Seven signal wires leave a servo motor here. Datum: the centre of the seat on the end cap; x to the motor's rear, y up, z outward.

The customer's plug fits round a shroud of 6.8 x 9.8 mm and must not go on the wrong way round. Its four M2 screws reach down to threads in the cap at (±4, ±8.35). It meets seven 0.6 mm pins, 5.5 mm long from z = 0.8: four at x = +1, y = ±1 and ±3, and three at x = −1, y = 0 and ±2.

Two M1.6 threads at (0, ±9) in the cap hold the socket itself. The wires are soldered to the pins' inner ends and go down a 5.6 x 10 mm passage at the centre. A 1.5 mm rubber cord seals round it. The currents are small, but coolant sprays the outside: IP67. 30,000 a year.

A pulled cable should load the cap, not the plastic. The plug's screws therefore pass straight through the base in four 2.2 mm holes and bite in the metal below. The base is 12.6 x 21.6 mm and 3.6 mm thick, large enough to surround all six screws.

The two M1.6 screws sit in recesses, 2 mm above the seat, so a screw of 5 mm gets 3 mm of thread.

I mould it in PBT-GF30 V0 over the pins, which the steel holds by both ends. The floor that grips them is 1.4 mm thick. Under it a hollow 1.8 mm deep leaves room for the solder joints, and a rebate of 1.15 mm squeezes the cord by 23%. All screw holes lie outside that rebate.

The shroud rises to 7.5 mm, 1.2 mm past the pins' tips, so they are guarded from knocks. Two cut corners on one side of the well key the plug.

The part in build123d (millimetres):

```python
"""Encoder socket."""

import functools
import math
from build123d import *

SIGNAL_BASE, SIGNAL_BASE_H, SIGNAL_SCREW_SEAT, SIGNAL_BASE_R = (12.6, 21.6), 3.6, 2, 2.5
SIGNAL_SHROUD, SIGNAL_H, SIGNAL_FLOOR = (6.8, 9.8), 7.5, 3.2
SIGNAL_SCREWS, PLUG_HOLES = 18, (8, 16.7)
SIGNAL_HOLLOW, SIGNAL_HOLLOW_H = (5.6, 10), 1.8
CONTACT_D, CONTACT_L, CONTACT_PITCH, CONTACT_Z = 0.6, 5.5, 2, 0.8
GASKET_CORD = 1.5
GASKET_SEAT = 1.15
GASKET_PLAY = 0.25
PLUG_HOLE = 2.2


def tan(degrees):
    return math.tan(math.radians(degrees))


def rounded_path(corners, closed=False):
    """Lines and arcs through corners, each a place and the radius that rounds it."""
    spots, edges, ends = [Vector(place) for place, _ in corners], [], []
    for k, (spot, (_, radius)) in enumerate(zip(spots, corners)):
        if not radius:
            ends.append((spot, spot))
            continue
        back, ahead = (spots[k - 1] - spot).normalized(), (spots[(k + 1) % len(spots)] - spot).normalized()
        leg = radius / tan(back.get_angle(ahead) / 2)
        ends.append((spot + back * leg, spot + ahead * leg))
    for k, (enter, leave) in enumerate(ends):
        if corners[k][1]:
            edges.append(Edge.make_tangent_arc(enter, spots[k] - enter, leave))
        if closed or k + 1 < len(ends):
            edges.append(Edge.make_line(leave, ends[(k + 1) % len(ends)][0]))
    return Wire(edges)


def outline(corners, plane=Plane.XY):
    """A face on plane, from corners (x, y) or (x, y, radius) that run anticlockwise."""
    return plane * Face(rounded_path([((c[0], c[1], 0), c[2] if len(c) > 2 else 0) for c in corners], closed=True))


def oblong(size, radius, z=0, grow=0, at=(0, 0)):
    """A rectangle with round corners at height z, grown on every side."""
    x, y = size[0] / 2 + grow, size[1] / 2 + grow
    return outline([(at[0] + i * x, at[1] + j * y, radius) for i, j in ((1, 1), (-1, 1), (-1, -1), (1, -1))], Plane.XY.offset(z))


def grid(size):
    return [(i * size[0] / 2, j * size[1] / 2) for i in (-1, 1) for j in (-1, 1)]


CONTACTS = [((k % 2 - 0.5) * -CONTACT_PITCH, (k - 3) * CONTACT_PITCH / 2) for k in range(7)]


def wire_pin(diameter, length):
    with BuildPart() as pin:
        Cylinder(diameter / 2, length, align=(Align.CENTER, Align.CENTER, Align.MIN))
        chamfer(pin.edges().filter_by(GeomType.CIRCLE), 0.15)
    return pin.part


def gasket_room(hollow):
    return oblong(hollow, 2.2, grow=GASKET_CORD + 2 * GASKET_PLAY)


def make_contact_pin():
    return wire_pin(CONTACT_D, CONTACT_L)


CONTACT_PLACES = [Pos(x, y, CONTACT_Z) for x, y in CONTACTS]


@functools.cache
def encoder_socket_body():
    """The encoder socket without the room of its pins."""
    with BuildPart() as socket:
        extrude(oblong(SIGNAL_BASE, SIGNAL_BASE_R), amount=SIGNAL_BASE_H, taper=1)
        fillet(socket.edges().group_by(Axis.Z)[-1], 0.4)
        extrude(oblong(SIGNAL_SHROUD, 1, SIGNAL_BASE_H, 0.05), amount=SIGNAL_H - SIGNAL_BASE_H, taper=1)
        # The well; two cut corners key the plug
        x, y = SIGNAL_SHROUD[0] / 2 - 0.9, SIGNAL_SHROUD[1] / 2 - 0.9
        extrude(outline([(x, -y), (x, y), (0.9 - x, y), (-x, y - 0.9), (-x, 0.9 - y), (0.9 - x, -y)], Plane.XY.offset(SIGNAL_H)), amount=SIGNAL_FLOOR - SIGNAL_H, taper=1, mode=Mode.SUBTRACT)
        with BuildSketch(Plane.XY.offset(SIGNAL_SCREW_SEAT)):
            with GridLocations(0, SIGNAL_SCREWS + 3, 1, 2):
                SlotCenterToCenter(3, 3.8, rotation=90)
        extrude(amount=SIGNAL_BASE_H, mode=Mode.SUBTRACT)
        with BuildSketch():
            with GridLocations(0, SIGNAL_SCREWS, 1, 2):
                Circle(0.9)
            with Locations(grid(PLUG_HOLES)):
                Circle(PLUG_HOLE / 2)
        extrude(amount=SIGNAL_BASE_H, mode=Mode.SUBTRACT)
        # Room for the solder tails, and the gasket's rebate
        extrude(oblong(SIGNAL_HOLLOW, 1), amount=SIGNAL_HOLLOW_H, taper=1.5, mode=Mode.SUBTRACT)
        extrude(gasket_room(SIGNAL_HOLLOW), amount=GASKET_SEAT, mode=Mode.SUBTRACT)
    return socket.part


pin = make_contact_pin()
with BuildPart() as socket:
    add(encoder_socket_body())
    with Locations(CONTACT_PLACES):
        add(pin, mode=Mode.SUBTRACT)

result = socket.part
```
